This bar is the base of a side guide between two conveyor decks. It carries the rollers that lead a carrier in, and the guide above. Zero is the deck's middle: x in the direction of transfer, y toward the guide.

- It rests on three blocks, with M6 screws from above at y = 312, x = -295, -271, -12, 12, 271 and 295. Their heads must be flush.
- Six 30 mm rollers hang below on M8 studs, at (±77, 285), (±227, 285) and (±325, 290). Carriers must touch only these.
- Three guide feet stand on top, each with two M6 screws at y = 300 and 326, at x = -217, 17 and 251.
- The next deck's bar begins at y = 342, and nothing may pass x = ±342.
- A push on the guide twists the bar with 106 N m.

200 are made a year, for indoor use.

Every screw here ends in the bar or passes through it, so it is solid 6061 plate, 12.7 mm thick. That gives the M8 studs and M6 foot screws full threads. It is milled and drilled in one set-up, which keeps the rollers in line.

The bar is 680 mm long. Its front edge lies at y = 273, so the rollers, which reach to 270, stand 3 mm proud. From x = ±292 the edge slopes back by 10 mm to the ends. There the last rollers stand about 5 mm proud, but they reach only to y = 275. A carrier that comes in 3 to 5 mm off line passes them and runs on to the bar's slope. From 5 to 13 mm they meet it first, but turn it in only to y = 275, so it rubs on the slope too. Further out, it strikes the bar's end.

So the bar as drawn misses the need that carriers touch only the rollers. Its front edge must go back to y = 276 and its ends to x = ±336, with a slope of 6 mm from x = ±292. A carrier that runs in straight, up to 20 mm off line, then meets the rollers and clears the bar by 1 mm. The M8 threads keep 5 mm of metal in front of them.

The back edge is at y = 338, 4 mm short of the next bar, with 4 mm chamfers at its corners.

The six screws into the blocks are countersunk, so the feet and the guide sit flat on top. Each foot's screws stand within 56 mm of a block's screw, so the twist has only a short way to go.

The part in build123d (millimetres):

```python
"""Middle guide bar. x and y start at the deck's middle, z at the floor, so the bar's underside is at z = 652."""

from build123d import *

THICK = 12.7
CLEAR = {3: 3.4, 4: 4.5, 5: 5.5, 6: 6.6, 8: 9, 10: 11}
HALF_WIDTH = 340
BAY_Y = 340
FLARE_X = 292
RIBS = (-234, 0, 234)
BAR_Z = 652
BAR_Y = 273
BAR_TAPER = 10
BAR_TOP = BAR_Z + THICK
FOOT_SCREWS = [(17, 300), (17, 326)]
RISERS = (-283, 0, 283)
RISER_Y = 312
RISER_HOLES = (-12, 12)
RISER_SCREWS = [(x + dx, RISER_Y) for x in RISERS for dx in RISER_HOLES]
GUIDE_ROLLERS = [(s * x, y) for s in (-1, 1) for x, y in ((77, 285), (227, 285), (325, 290))]
WAYS = {"x": Vector(1, 0, 0), "y": Vector(0, 1, 0), "z": Vector(0, 0, 1)}
PLANES = {"x": Plane.YZ, "y": Plane.XZ, "z": Plane.XY}  # a sketch across x is drawn in (y, z), across y in (x, z), across z in (x, y)
HERE = Location()


def point(axis, level, uv):
    return PLANES[axis].from_local_coords(tuple(uv)) + WAYS[axis] * level


def facing(origin, way):
    """A frame whose z points along way; its x is the bar's x, or y if z lies along x."""
    way = Vector(way)
    return Plane(origin, (0, 1, 0) if abs(way.X) > 0.9 else (1, 0, 0), way).location


def shifted(points, du=0, dv=0):
    return [(u + du, v + dv) for u, v in points]


def mirrored(points):
    return [(-u, *rest) for u, *rest in reversed(points)]


def outline(corners):
    """A sketch through corners (u, v), or (u, v, radius) where one is rounded."""
    with BuildSketch() as sketch:
        Polygon(*[c[:2] for c in corners], align=None)
        for radius in sorted({c[2] for c in corners if len(c) > 2 and c[2]}):
            wanted = [Vector(c[:2]) for c in corners if c[2:] == (radius,)]
            fillet([v for v in sketch.vertices() if any((Vector(v) - w).length < 1e-4 for w in wanted)], radius)
    return sketch.sketch


def plate(axis, start, end, shape, at=HERE, mode=Mode.ADD):
    """Extrudes an outline along an axis."""
    sketch = outline(shape) if isinstance(shape, list) else shape
    low, way = min(start, end), (at * Pos(WAYS[axis])).position - at.position
    extrude(at * Pos(WAYS[axis] * low) * PLANES[axis].location * sketch, abs(end - start), dir=way, mode=mode)


def rounds(axis, start, end, diameter, points=((0, 0),), at=HERE, mode=Mode.ADD):
    with BuildSketch(mode=Mode.PRIVATE) as sketch:
        with Locations(*points):
            Circle(diameter / 2)
    plate(axis, start, end, sketch.sketch, at, mode)


def holes(axis, start, end, diameter, points=((0, 0),), at=HERE):
    rounds(axis, start, end, diameter, points, at, Mode.SUBTRACT)


def countersunk(axis, face, far, size, points):
    """Clearance holes with the 90 degree seat of an ISO 10642 head."""
    holes(axis, face, far, CLEAR[size], points)
    with Locations(*[facing(point(axis, face, p), WAYS[axis] * (far - face) / abs(far - face)) for p in points]):
        Cone(1.12 * size, 0.5 * size, 0.62 * size, align=(Align.CENTER, Align.CENTER, Align.MIN), mode=Mode.SUBTRACT)


back = BAY_Y - 2
corner = 4
spare = ()

half = [(FLARE_X, BAR_Y), (HALF_WIDTH, BAR_Y + BAR_TAPER), (HALF_WIDTH, back - corner), (HALF_WIDTH - corner, back)]
with BuildPart() as part:
    plate("z", BAR_Z, BAR_TOP, half + mirrored(half))
    countersunk("z", BAR_TOP, BAR_Z, 6, RISER_SCREWS)
    holes("z", BAR_Z, BAR_TOP, 6, [p for x in RIBS for p in shifted(FOOT_SCREWS, x)])
    holes("z", BAR_Z, BAR_TOP, 8, GUIDE_ROLLERS)
    if spare:
        countersunk("z", BAR_TOP, BAR_Z, 6, spare)

result = part.part
```
